The top of a removable battery plugs upward into a wet well in a boat's hull, and this part closes the pack there, holds its sealing ring and carries its contacts. Heights count from the mouth of the ASA case's neck. The neck is 26.85 mm across with a 21.2 mm bore and a ledge 1.2 mm down, open inside to 18.4 mm. The hull's bore round it is 27.0 mm at its roof, 5.6 mm up, and widens downward by 0.5° a side. An EPDM O-ring, 23.6 x 1.8, must seal against that bore. A contact block of 6.9 x 15.9 mm passes through the middle, and a 7 mm vent membrane needs a flat seat with a hole. The joint to the case stays shut for life. Production is 5,000 a year.

A groove moulded whole in the neck would have a parting line across its sealing faces. So this piece supplies the groove's root and upper flank, and the case's mouth is the lower flank.

The root is 24.2 mm across and 2.4 high. In a bore of about 27.1 mm the ring is squeezed by 20%. The plate above is 2 mm thick and 26.85 across, with its edge chamfered to enter the bore, and stays 1 mm below the roof.

It is ASA, as the case is, because the two are welded by ultrasound. A spigot 21.1 mm across centres it in the neck, and a ridge 0.5 mm wide and 0.4 high melts on the ledge. The weld thus lies inside the neck, away from the ring, and the spigot's chamfer traps the flash.

A 7 x 16 mm window takes the contact block. The 3 mm vent hole sits 7.4 mm off centre, which leaves the membrane its flat seat beside the window. The mould parts at the groove's upper flank, so no flash crosses the root.

CAD program (CadQuery, mm):

```python
"""Battery crown. Welded inside the case's neck, clear of the O-ring, it closes the ring's groove and carries the socket and the pack's vent.
Here z = 0 is the groove's upper flank, which lies 2.6 mm above the mouth of the case's neck once the ridge has melted."""

import cadquery as cq

BATTERY_PLUG = (7, 16)
NECK_D = 27
NECK_PLAY = 0.15
NECK_BORE = 21.2
RIDGE_W = 0.5
RIDGE_H = 0.4
CROWN_LEDGE = -3.8
NECK_ROOT = 24.2
NECK_GROOVE = (-2.4, 0)
CROWN_T = 2
PACK_VENT = (-7.4, 0)


def profile(*points):
    """A half section (radius, z) to revolve about z."""
    return cq.Workplane("XZ").polyline(points).close()


def weld_ridge(r, z, way):
    """An energy director."""
    return profile((r - RIDGE_W / 2, z), (r + RIDGE_W / 2, z), (r, z + way * RIDGE_H))


(low, high), land, spigot = NECK_GROOVE, (NECK_D - NECK_PLAY) / 2, NECK_BORE / 2 - 0.05

crown = profile(
    (0, high + CROWN_T),
    (land - 0.6, high + CROWN_T),
    (land, high + 1),
    (land, high),
    (NECK_ROOT / 2, high),
    (NECK_ROOT / 2, low),
    (spigot, low),
    (spigot - 0.03, CROWN_LEDGE + 0.5),
    (spigot - 0.3, CROWN_LEDGE),  # the spigot's chamfer leads it in and traps the flash
    (spigot - 1.3, CROWN_LEDGE),
    (spigot - 1.4, high),
    (0, high),
).revolve(360, (0, 0, 0), (0, 1, 0))
crown = crown.union(weld_ridge(spigot - 0.8, CROWN_LEDGE, -1).revolve(360, (0, 0, 0), (0, 1, 0)))

socket = cq.Workplane("XY").workplane(offset=high).rect(*BATTERY_PLUG).extrude(CROWN_T).edges("|Z").fillet(1)
vent = cq.Workplane("XY").workplane(offset=high).center(*PACK_VENT).circle(3 / 2).extrude(CROWN_T)

result = crown.cut(socket).cut(vent)
```
